Vials in a laboratory autosampler stand in racks on a plate that is held between 1 and 70 °C. The needle comes from above.

- Footprint: 127.76 x 85.48 mm, to the microplate standard.
- Contents: 48 vials, 11.6 mm across and 33.5 mm high with cap.
- Height: the needle's guide passes 110 mm above the plate. Cap tops should stay 5 to 8 mm below it.
- Location: two 5 mm pins stand 8 mm out of the plate, each tapered to 1.5 mm at the tip. Seen from the footprint's centre they are at 37.5 mm either side across the short way and 20 mm towards one end.
- A rack must go on one way round only, and find its place when set down up to 2.5 mm off.
- Heat: about 6 W comes in from the room at the cold end; vials should stay within 1 K of the plate.
- One person lifts a full rack with one hand.
- Two per machine, 300 a year.

Vials must be high up yet at plate temperature, so the rack has to conduct: 6061-T6, milled from solid and anodised.

Wells are 12 mm across and 26 deep, in 6 x 8 rows at 13 mm pitch, which leaves 1 mm between them. With a height of 96 mm, on a pad of 0.5 mm, the cap tops come to 70.5 + 33.5 = 104 mm, 6 below the guide.

A rack 86 mm high, with wells 16 deep and six pockets, 36 mm square and 62 deep, milled from below, would weigh only 1.1 kg. But its walls and 4 mm ribs would leave 3,700 mm² to carry heat: 6 x 0.062 / (167 x 0.0037) = 0.6 K. That is the metal alone, at the cold end. The dry joint under the rack comes on top: 0.02 mm of air adds 6 x 0.00002 / (0.025 x 0.0037) = 1.3 K. At 70 °C, in a room at 23 °C, about 6 x 47 / 22 = 13 W flows out, and both drops double. So the wells of such a rack would stand about 2 K off the plate when cold and 4 K when hot. The vials would stand further off. 13 W over the 0.055 m² of rack and vials is 240 W/m², so a vial at the edge, with 430 mm² in the open, would give off 0.1 W. That would have to cross the 0.2 mm of air in its well: 0.1 x 0.0002 / (0.029 x 0.00059) = 1.2 K more. The 1 K would be missed by about 4 K.

So the rack is solid, and its wells reach up to the caps. A soft heat-conducting pad, 0.5 mm thick, of 6 W/(m K) and sticky on one face only, is stuck to the underside. At 70 °C that gives 13 x (0.07 / 167 + 0.0005 / 6) / 0.0109 = 0.60 K up to the wells. Of an edge vial only the cap is in the open, 240 mm² and 0.06 W. Through the 920 mm² of the vial's straight side and base that adds 0.06 x 0.0002 / (0.029 x 0.00092) = 0.45 K. That makes 1.05 K with all 13 W taken from the top. But 7 W leave by the sides below the wells and cross only half that height on average, which takes off 7 x 0.035 / (167 x 0.0109) = 0.13 K. The other 6 W go on up through the 5,500 mm² of metal between the wells, again half the height on average, which adds 6 x 0.013 / (167 x 0.0055) = 0.08 K. An edge vial thus stands 1.0 K off the plate at 70 °C, and about 0.5 K at the cold end, with 6 W. The pad's dry face, which only the rack's weight presses, isn't in that sum. So the cold end keeps within the 1 K, but at 70 °C nothing is in hand and it may be missed by a little. A filled vial at the edge must be measured at 1 and 70 °C before the series is made. The rack weighs 2.5 kg with its pad, or 2.7 kg full, which one hand still lifts. It takes nearly twice as long to warm and cool as the pocketed one would.

The pin holes are 5.2 mm across. Their mouths open to 7 mm, which catches a pin tip from 2.7 mm aside. Turned round, the rack stands on its pins, visibly high. The pad has four notches, 10 mm wide and 11 deep from its long edges: two clear the pin holes, and two, as far towards the other end, clear the pin tips, which would pierce the pad of a rack turned round.

At 70 °C the bare metal burns a hand within seconds. So a hot-surface sign, 20 mm high, is stuck on both long sides, and the manual's writer is asked to put in that a hot rack is cooled below 50 °C on the plate before it is lifted.

CAD program (CadQuery, mm):

```python
"""Rack."""

import cadquery as cq

RACK_W = 85.48
RACK_L = 127.76
RACK_H = 96
RACK_R = 4
VIAL_ROWS, VIAL_COLUMNS, VIAL_PITCH, WELL_D, WELL_DEPTH = 6, 8, 13, 12, 26  # up to the vials' caps
RACK_PINS = [(-37.5, 20), (37.5, 20)]
RACK_HOLE, RACK_HOLE_MOUTH = (5.2, 9), 7

# Solid, to carry heat. A soft pad, 0.5 thick, is stuck under z = 0, and a hot-surface sign on both long sides; neither is drawn.
rack = (
    cq.Workplane("XY")
    .box(RACK_W, RACK_L, RACK_H, centered=(True, True, False))
    .edges("|Z")
    .fillet(RACK_R)
)

rack = (
    rack.faces(">Z")
    .workplane(origin=(0, 0, RACK_H))
    .rarray(VIAL_PITCH, VIAL_PITCH, VIAL_ROWS, VIAL_COLUMNS)
    .hole(WELL_D, WELL_DEPTH)
)

# Seen from below, y points the other way
rack = (
    rack.faces("<Z")
    .workplane(origin=(0, 0, 0))
    .pushPoints([(x, -y) for x, y in RACK_PINS])
    .cskHole(RACK_HOLE[0], RACK_HOLE_MOUTH, 90, depth=RACK_HOLE[1])
)

result = rack
```
